A motor rotor has eight laminated poles with magnets between them, and a plate at each end joins the poles to the shaft. The shaft's seat is 42.08 mm in diameter and has no key. Eight rods of 8.02 mm, one through each pole, are pressed into the plate on a radius of 41 mm, 45° apart. The magnets lie flat against it between radii of 24 and 48 mm, and neighbouring poles are of opposite polarity, so the plate must not lead flux between them. The two plates together pass 35 Nm at up to 130 °C and 2,000 rpm. The rotor turns in a 104 mm bore. With two in each motor, 8,000 are needed a year.

The plate must be strong but non-magnetic, so it is 304 stainless, 6 mm thick. The blank is laser-cut; the bore and the eight rod holes are then machined to size, because both are press fits.

The bore is 42.00 mm, 0.08 mm tight on the shaft. Warmed from 20 to 180 °C it grows 42 × 160 × 17.3 × 10⁻⁶ = 0.12 mm and slips on; a 0.5 mm chamfer on one side leads it. In a rotor at 130 °C about 0.05 mm of fit is left. Even 50 MPa on 5.5 mm of bore grips 0.12 × 50 × π × 42 × 5.5 × 21 = 91 Nm a plate, against 35 Nm for the pair. At the full fit a few millimetres of metal round the bore yield, so the grip is to be tested.

The outside is 96 mm: it covers the magnets to their outer edge and leaves 3 mm of metal beyond the rod holes.

The model, in CadQuery:

```python
"""End plate."""

import cadquery as cq

LEAD = 0.5
POLES = 8
ROD = 8
ROD_R = 41
END_PLATE_D = 96
END_PLATE_T = 6
SEAT = 42

result = (
    cq.Workplane("XY")
    .circle(END_PLATE_D / 2)
    .circle(SEAT / 2)
    .extrude(END_PLATE_T)
    .faces("<Z")
    .edges(cq.selectors.RadiusNthSelector(0))
    .chamfer(LEAD)
    .faces(">Z")
    .workplane(origin=(0, 0, 0))
    .polarArray(ROD_R, 0, 360, POLES)
    .hole(ROD)
)
```
